Each drive wheel of a small warehouse robot runs in a notch in the base plate, next to open circuit boards. A cover must keep floor dirt off the boards and also hold up the payload deck. Positions in mm: x from the axle, y outward from the centreline, z up from the base plate.

- Tyre: 85 in diameter, y 102 to 140, axle at z 1.
- A 12 mm hub passes inward at the axle. The cover goes on from above, after the wheel.
- Notch: x ±47, from y 98 outward. 2.4 mm holes beside it at x ±50.5, y 104 and 133.5.
- Inward of the notch the base plate dips into a channel 15 deep, x ±45 at its top and ±32 at its floor. Its end at y 98 is open to the wheel.
- Outer wall's inner face at y 141.3; the motor mount ends at y 92.
- Deck underside at z 58.3, to be supported near x ±22. Its share of the payload is up to 49 N.
- 300 a year.

Dirt protection asks for a closed shell and the deck asks for a post; one print gives both, down to the base plate. The shell is a half-round of 47 mm inside radius, 4.5 mm clear of the tyre, with a 1.6 mm skin and a wall toward the boards. Two ribs, 3 mm thick and 41 mm long, rise from its crown to the deck. At 49 N they bear 49/246 = 0.2 MPa. The skin under them bends and is the weaker section: as a two-hinged arch, without the wall's help, it takes 139 N mm on 41 × 1.6²/6 = 17.5 mm³, or 8 MPa, against some 45 MPa for PETG.

PETG is printed with the inner wall on the bed. Skin, ribs and feet then grow as one constant section without supports, and the deck's load runs along the layers.

The hub's opening is 17 mm wide and open at the bottom edge, so the arch drops over a fitted wheel. Feet 9 mm high beside the notch take thread-forming screws from below in 7.6 mm deep pilot holes. The shape is symmetrical fore and aft, so one piece turned about fits the other side.

A wall that ended at z 0 would leave the channel's end open below it, 15 mm high and up to 90 mm wide, and dirt off the tyre could rise to the boards between wall and motor mount. So the wall runs on down as a tongue, 16 mm deep, 92 mm wide at its top and 66 mm at its foot. It laps the channel's sheet by 1 mm at the sides and the floor, and stays 1 mm clear of the notch's edges and 1.9 mm clear of the tyre.

To drop over the hub, the tongue has a slot 17 mm wide, which alone would leave 17 × 10 mm open below the hub. A block of soft closed-cell foam stands behind it, 21 mm wide, 5 mm thick and 12 mm high, glued to the channel's floor from y 93 to 98 before the drive is fitted. A round notch in its top, 15 mm wide and 4.5 mm deep, keeps it 2.5 mm off the hub. Slits of 1.8 mm at the outer wall, 2.5 to 3.4 mm round the hub and 0.5 mm between the tongue and the channel's end stay open, and dust and fine grit can pass them.

The model, in build123d:

```python
"""Wheel arch. Covers the right wheel's notch toward the boards, and its two ribs seat the deck; the left one is the same piece, turned about.
Its wall reaches below the base plate's top and closes the channel's end; a foam block on the channel's floor closes the slot under the hub.
Here z counts from the ground under the tyres: the base plate's top, which is z 0 in the brief, lies at Z_FLOOR = 41.5."""

from build123d import *

UP = (Align.CENTER, Align.CENTER, Align.MIN)
CUT = Mode.SUBTRACT
SIDES = (-1, 1)  # fore, aft
T = 1.2  # the deck's sheet
T_BASE = 1.5  # the base plate's sheet
PILOT_SMALL = 1.9
PILOT_DEEP = 7.6
HALF = 142.5  # half the plan, over the wall
Z_BASE = 40
Z_FLOOR = Z_BASE + T_BASE
CHANNEL_END = 98
CHANNEL_DEEP, CHANNEL_TOP, CHANNEL_FOOT = 15, 45, 32  # the channel's depth, and half its width at the top and at the floor
TONGUE_LAP = 1  # of the wall's tongue over the channel's sheet, at the sides and the floor
NOTCH_HALF = 47
Z_DECK = 101
Z_SEAT, SEAT_X, SEAT_WIDE = Z_DECK - T, 22, 3  # the deck's underside; place and thickness of the ribs that it rests on
TYRE_D = 85
Z_AXLE = TYRE_D / 2
MOTOR_Y = 90
HUB_LONG = 31
HUB_D = 12
ARCH_WALL, ARCH_END, ARCH_SCREWS = 1.6, 139.5, [(i * 50.5, y) for i in SIDES for y in (104, 133.5)]
TURNS = [Rot(0, 0, 180), Rot(0, 0, 0)]  # the right drive's pieces, turned to the left and as they are
DRIVES = [t * Pos(0, MOTOR_Y, Z_AXLE) * Rot(-90, 0, 0) for t in TURNS]

foot_x, start = ARCH_SCREWS[-1][0], CHANNEL_END + 0.5
with BuildPart() as arch:
    with BuildSketch(Plane.XZ.offset(-start)):
        with Locations((0, Z_AXLE)):
            Circle(NOTCH_HALF + ARCH_WALL)
        with Locations(*[(k * SEAT_X, Z_SEAT) for k in SIDES]):
            Rectangle(SEAT_WIDE, Z_SEAT - Z_AXLE, align=(Align.CENTER, Align.MAX))
        with Locations((0, Z_FLOOR)):
            RectangleRounded(2 * foot_x + 7, 18, 2)
            Rectangle(HALF, HALF, align=(Align.CENTER, Align.MAX), mode=CUT)
    extrude(amount=start - ARCH_END)
    with BuildSketch(Plane.XZ.offset(-start - ARCH_WALL)):
        with Locations((0, Z_AXLE)):
            Circle(NOTCH_HALF)
    extrude(amount=-HALF, mode=CUT)
    with BuildSketch(Plane.XZ.offset(-start)):  # the wall's tongue, across the channel's end
        foot, top, low = CHANNEL_FOOT + TONGUE_LAP, CHANNEL_TOP + TONGUE_LAP, Z_FLOOR - CHANNEL_DEEP - TONGUE_LAP
        Polygon((-foot, low), (foot, low), (top, Z_FLOOR), (-top, Z_FLOOR), align=None)
    extrude(amount=-ARCH_WALL)
    with Locations(DRIVES[1]):  # the hub's way, open below; y points down here
        Cylinder(HUB_D / 2 + 2.5, HUB_LONG, align=UP, mode=CUT)
        Box(HUB_D + 5, HALF, HUB_LONG, align=(Align.CENTER, Align.MIN, Align.MIN), mode=CUT)
    with Locations(*[(x, y, Z_FLOOR) for x, y in ARCH_SCREWS]):
        Cylinder(PILOT_SMALL / 2, PILOT_DEEP, align=UP, mode=CUT)

result = arch.part
```
